- Job: a one-way valve in the floor of a pool-cleaning robot. It stays shut while the pump sucks inside the hull, and lets the water out when the robot is lifted from the pool.
- Datum: underside of the hull floor, on the drain's axis, up positive.
- Floor: 3 mm thick plastic with a 6 mm hole in the middle. Round it are four openings between radii of 7 and 20 mm, parted by four spokes.
- Below: the pool floor is 14 mm away, and the robot drives over grit.
- Load: light suction from above in use; a few centimetres of water above when lifted.
- Environment: chlorinated water, then drying at up to 55 °C.
- It must go in by hand from below, without tools.
- 40,000 a year.

Suction must close it and the weight of water must open it, so this is an umbrella valve that hangs under the floor. It is one piece of pressed EPDM, which stands chlorinated water and is soft enough to seal on a moulded face.

- The disc is 50 mm across and overlaps the 40 mm ring of openings by 5 mm all round.
- It thins from 2.4 mm near the stem to 1 mm at the rim. The rim bends down easily, while the middle stays stiff over the openings.
- It hangs only 2.4 mm below the floor, which leaves 11.6 mm above the pool floor.
- The 6 mm stem fills its hole. Above the 3 mm floor a 7.4 mm bead holds it.
- The tip tapers to 4 mm, so it can be pushed through by hand. The same softness lets the bead strip out of the mould without a slide.

The model, in OpenSCAD:

```openscad
// Drain flap. An umbrella valve: suction shuts it, and it lets the water out when the robot is lifted.

$fn = 96;

FLOOR_T = 3;
DRAIN_D = 40;

r = DRAIN_D / 2 + 5;

module flap() {
    rotate_extrude()
        polygon([
            [0, -2.4],
            [6, -2.4],
            [r, -1],
            [r, 0],
            [3, 0],
            [3, FLOOR_T],
            [3.7, FLOOR_T],
            [3.7, FLOOR_T + 0.8],
            [2, FLOOR_T + 4],
            [0, FLOOR_T + 4]
        ]);
}

flap();
```
